- Cover for a 38 mm hand hole in the cast base of a robot arm. It comes off when the wiring is serviced.
- Seat: a flat machined pad, 82 mm high and narrowing from 78 to 74 mm in width, with the hole within 1 mm of its middle.
- Threads: two M4 in the pad, 9.5 mm deep, 25 mm to each side of the hole's centre.
- Screws: M4 x 10.
- Must keep out dust and falling drops of plastic. No pressure, no load beyond a hand.
- Painted like the base; hands touch it.
- Yearly need: 30.

A flat cover on a flat pad needs no forming, so I cut it by laser from 5052 sheet, then tumble and paint it.

It measures 68 x 56 mm and stays inside the pad all round. It overlaps the 38 mm hole by 15 mm on the screw sides and 9 mm above and below, which keeps out dust without a gasket. The two 4.5 mm holes lie 50 mm apart, 9 mm from the ends.

At 3 mm thick it stays flat between two screws, and leaves 7 mm of each M4 x 10 in the casting. The corners have a 5 mm radius, since hands touch them.

The model, in build123d:

```python
"""Base lid."""

from build123d import *

CLEAR = {3: 3.4, 4: 4.5, 5: 5.5, 6: 6.6, 8: 9, 10: 11, 12: 13.5, 16: 17.5}
UP = (Align.CENTER, Align.CENTER, Align.MIN)


def grid(xs, ys, z=0):
    return [Pos(x, y, z) for x in xs for y in ys]


def both(size):
    return (-size, size)


LID_L = 56
LID_W = 68
LID_T = 3
SOCKET_T = 8
SOCKET_SCREWS = grid((0,), both(25), SOCKET_T)


def plate(length, width, thickness, radius=0):
    with BuildPart() as piece:
        Box(length, width, thickness, align=UP)
        if radius:
            fillet(piece.edges().filter_by(Axis.Z), radius)
    return piece.part


with BuildPart() as lid:
    add(plate(LID_L, LID_W, LID_T, 5))
    with Locations(*SOCKET_SCREWS):
        Hole(CLEAR[4] / 2)

result = lid.part
```
